Two battery packs ride in an open bay behind a drone's rear cross beam. This is the bay's right wall. It carries one guide rail and ties beam, side frame and rear wall together.

Datum: the corner where the beam's rear face meets the side frame's inner face, level with the beam's underside. Back is rearward; up is positive.
- Beam: M4 threads 19 mm inboard, 9 and 26 mm up.
- Side frame: M5 thread 67.5 mm back, 27 mm up.
- Rear wall: its flange laps over the outside, with 4.5 mm holes 202.5 mm back at -18, 15 and 48 mm. Its inner face is 216.5 mm back.
- Rail on the inside: 2.9 mm tapping screws 99.5 and 139.5 mm back, at -15 and 45 mm.
- Load: a 66 N pack, and a 200 N upward pull if it sticks.
- Rain and spray mist; gloved hands reach in.
- 4,000 a year.

All the interfaces lie on two planes at right angles, so one bent sheet reaches them. I choose 2 mm 5052-H32, which bends well and resists weather. Laser cutting and a single bend suit 4,000 a year.

The wall is 90 mm high and 213.5 mm long, stopping 3 mm short of the rear wall. A flange turned 31 mm inward lies against the beam. If the whole 200 N pull came on the rail, the moment at the beam would be 200 N x 120 mm = 24 N m. Over the wall's 2,700 mm³ that is only 9 MPa. The side-frame screw also keeps the sheet from swaying.

Holes are 4.5 mm for the beam and lap screws, 5.5 mm for the frame screw and 3.2 mm for the rail's. A skirt extends below the wall. Tumbling takes off the sharp edges that hands would meet; powder coat follows.

CAD program (build123d, mm):

```python
"""Right bay side. x right, y toward the nose, z up, from the aircraft's origin; the brief's datum lies at (128, -100.5, 485)."""

import math
from build123d import *

DRAFT = 1.5
CLEAR = {2: 2.4, 3: 3.4, 4: 4.5, 5: 5.5, 6: 6.6, 8: 9}
BEAM = 35
BEAM_Y = 83
BAY_STAY = (168, 512)
BEAM_FACE = BEAM_Y + BEAM / 2
PACK_X = 60
PACK_Y = -220
RIB_X = 26
BAY_HALF, BAY_REAR, BAY_LOW, BAY_HIGH, BAY_T, BAY_FLANGE = 128, -319, 455, 545, 2, 97
BAY_BOLTS = [(x, z) for x in (-109, 109) for z in (494, 511)]
BAY_LAP_BOLTS = [(BAY_REAR + 16, z) for z in (467, 500, 533)]
RAIL_Z, RAIL_SCREWS = 504, [(x, y) for x in (-20, 20) for y in (-34, 26)]
UP, DOWN = Vector(0, 0, 1), Vector(0, 0, -1)


def lean(height, angle=DRAFT):
    return abs(height) * math.tan(math.radians(angle))


def rounded(points, radii, closed=True):
    """Lines through the points, with an arc of its radius at each corner."""
    points, corners = [Vector(p) for p in points], []
    for a, b, c, r in zip(points[-1:] + points, points, points[1:] + points[:1], radii):
        u, v = (a - b).normalized(), (c - b).normalized()
        half = math.radians(u.get_angle(v)) / 2
        corners.append((b + u * (r / math.tan(half)), b + (u + v).normalized() * (r / math.sin(half) - r), b + v * (r / math.tan(half))) if r else (b,))
    edges = []
    for k, corner in enumerate(corners if closed else corners[:-1]):
        if len(corner) > 1:
            edges.append(Edge.make_three_point_arc(*corner))
        onward = corners[(k + 1) % len(corners)][0]
        if (onward - corner[-1]).length > 1e-6:
            edges.append(Edge.make_line(corner[-1], onward))
    return Wire(edges)


def outline(points, r=0, holes=()):
    """A flat face; a third number in a point is that corner's own radius."""
    wire = lambda loop: rounded([p[:2] for p in loop], [p[2] if len(p) > 2 else r for p in loop])
    return Face(wire(points), [wire(hole) for hole in holes])


def slab(face, z0, z1, plane=Plane.XY):
    return Solid.extrude(plane.offset(z0) * face, plane.z_dir * (z1 - z0))


def peg(at, way, d, length, angle=0):
    """A cylinder, or a cone that narrows by that draft along its way."""
    plane = Plane(origin=at, z_dir=way)
    return Solid.make_cone(d / 2, d / 2 - lean(length, angle), length, plane) if angle else Solid.make_cylinder(d / 2, length, plane)


def pegs(spots, z0, z1, d, angle=0):
    return [peg((x, y, z0), UP if z1 > z0 else DOWN, d, abs(z1 - z0), angle) for x, y in spots]


def strip(points, thick, r):
    """The edge view of bent sheet whose right-hand face runs through the points."""
    path, near, far = [Vector(*p) for p in points], [], []
    ways = [(b - a).normalized() for a, b in zip(path, path[1:])]
    for p, u, v in zip(path, ways[:1] + ways, ways + ways[-1:]):
        turn, q = u.cross(v).Z, p + UP.cross(u + v) * (thick / (1 + u.dot(v)))
        bent = abs(turn) > 1e-6
        near.append((p.X, p.Y, bent * (r + thick * (turn > 0))))
        far.append((q.X, q.Y, bent * (r + thick * (turn < 0))))
    return outline(near + far[::-1])


def cut(*bodies):
    add(list(bodies), mode=Mode.SUBTRACT)


def rail_frames(side):
    """The seats of a pack's rear and side rail: z toward the pack, y up."""
    return [Plane((side * (PACK_X + RIB_X), BAY_REAR + BAY_T, RAIL_Z), (-1, 0, 0), (0, 1, 0)).location,
            Plane((side * (BAY_HALF - BAY_T), PACK_Y, RAIL_Z), (0, -side, 0), (-side, 0, 0)).location]


def lap_holes():
    return [peg((-BAY_HALF - 5, *p), (1, 0, 0), CLEAR[4], 2 * BAY_HALF + 10) for p in BAY_LAP_BOLTS]


side = 1

path = [(side * x, y) for x, y in ((BAY_HALF, BAY_REAR + 5), (BAY_HALF, -BEAM_FACE), (BAY_FLANGE, -BEAM_FACE))]
skirt = outline([(-305, BAY_LOW), (-150, 414, 10), (-112, 414, 6), (-112, BAY_LOW)])
with BuildPart() as bay:
    add(slab(strip(path[::side], BAY_T, 2.5), BAY_LOW, BAY_HIGH))
    add(slab(skirt, side * (BAY_HALF - BAY_T), side * BAY_HALF, Plane.YZ))
    cut(*(rail_frames(side)[1] * hole for hole in pegs(RAIL_SCREWS, 1, -4, 3.2)), *lap_holes())
    cut(*(peg((x, -BEAM_FACE + 1, z), (0, -1, 0), CLEAR[4], 4) for x, z in BAY_BOLTS), peg((0, -BAY_STAY[0], BAY_STAY[1]), (side, 0, 0), CLEAR[5], BAY_HALF + 1))

result = bay.part
```
